- Keeps a motor's heat out of its encoder while centring the encoder on the shaft. Sizes in mm, z rearward along the motor's axis.
- Motor bracket, up to 105 °C: flat pad at z = 146.5, 90 square and 110 across clipped corners; in it a 75 bore with a floor at z = 144.5, open to 48.
- Encoder: flange 74 across, bears at z = 149; spigot 47.92, 2 long.
- Encoder cover: bears at z = 149 on the pad's outline, with its own O-ring.
- Screws through to the bracket: three M3 on a 67 circle at 90°, 180° and 300°; four M4 on a 100 circle at 45°.
- Coupling: 38 across, turns through the middle.
- Coolant spray must not get in between it and the bracket.
- 6,000 a year.

The part must insulate, stay stiff at 105 °C and resist coolant. PPS with 40% glass does all three, and it moulds well at 6,000 a year.

It is a plate 2.5 thick that touches the bracket only on the outer pad, a thin spigot and three bosses. Elsewhere it stands 2 off the bracket's floor, and the air there insulates too.

The bosses, 7 across, sit under the M3 screws and reach that floor, so the clamp force presses on solid plastic and does not bend the plate.

A moulding alone would not centre an encoder. The spigot, 74.92, and the 48 bore are therefore moulded with 0.3 of stock and turned in one chucking, so the two are true to each other.

An O-ring groove, 80 inside and 1.2 deep, faces the bracket and leaves 1.3 of plate behind it.

CAD program (CadQuery, mm):

```python
"""Heat break."""

import math
import cadquery as cq

SLIP = 0.08  # play of a spigot
CLEAR = {3: 3.4, 4: 4.5, 6: 6.6, 8: 9}
CORD_DEPTH = 1.2
CORD_WIDTH = 2.1
PAD_Z = 146.5
PAD_FLATS = 90
PAD_CLIP = 110
PAD_PCD = 100
REGISTER_D = 75
REGISTER_Z = 144.5
BREAK_T = 2.5
BREAK_SPIGOT = (2, 1.7)  # wall, length
BREAK_BOSS = 7
BREAK_BORE = 48
BODY_PCD = 67
BODY_ANGLES = (90, 180, 300)  # uneven, so that it goes in one way only
CAP_RING = 80


def polar(radius, degrees):
    return radius * math.cos(math.radians(degrees)), radius * math.sin(math.radians(degrees))


def clipped_square(flats, across, corner):
    return cq.Sketch().rect(flats, flats).circle(across / 2, mode="i").vertices().fillet(corner)


PAD_SCREWS = [polar(PAD_PCD / 2, 45 + 90 * k) for k in range(4)]
BODY_SCREWS = [polar(BODY_PCD / 2, angle) for angle in BODY_ANGLES]
BREAK_SPIGOT_END = PAD_Z - BREAK_SPIGOT[1]
BREAK_OUTSIDE = [((REGISTER_D - SLIP) / 2 - 0.3, BREAK_SPIGOT_END), ((REGISTER_D - SLIP) / 2, BREAK_SPIGOT_END + 0.3), ((REGISTER_D - SLIP) / 2, PAD_Z)]


def break_groove():
    return (
        cq.Workplane("XY", origin=(0, 0, PAD_Z))
        .circle(CAP_RING / 2 + CORD_WIDTH)
        .circle(CAP_RING / 2)
        .extrude(CORD_DEPTH)
    )


def break_moulding():
    """A plate that bears on the pad, with a spigot and three bosses; inside the spigot it stands clear of the bracket."""
    inner = REGISTER_D / 2 - BREAK_SPIGOT[0]
    plate = (
        cq.Workplane("XY", origin=(0, 0, PAD_Z))
        .placeSketch(clipped_square(PAD_FLATS, PAD_CLIP, 3))
        .extrude(BREAK_T, taper=1)
    )
    spigot = (
        cq.Workplane("XZ")
        .polyline([*BREAK_OUTSIDE, (inner, PAD_Z), (inner + 0.05, BREAK_SPIGOT_END)])
        .close()
        .revolve(360, (0, 0, 0), (0, 1, 0))
    )
    plate = plate.union(spigot)
    for x, y in BODY_SCREWS:
        boss = cq.Solid.makeCone(BREAK_BOSS / 2, BREAK_BOSS / 2 + 0.05, PAD_Z - REGISTER_Z, pnt=cq.Vector(x, y, REGISTER_Z))
        plate = plate.union(cq.Workplane(obj=boss))
    return (
        plate.cut(break_groove())
        .faces(">Z")
        .workplane(origin=(0, 0, 0))
        .hole(BREAK_BORE)
        .pushPoints(BODY_SCREWS)
        .hole(CLEAR[3])
        .pushPoints(PAD_SCREWS)
        .hole(CLEAR[4])
    )


result = break_moulding()
```
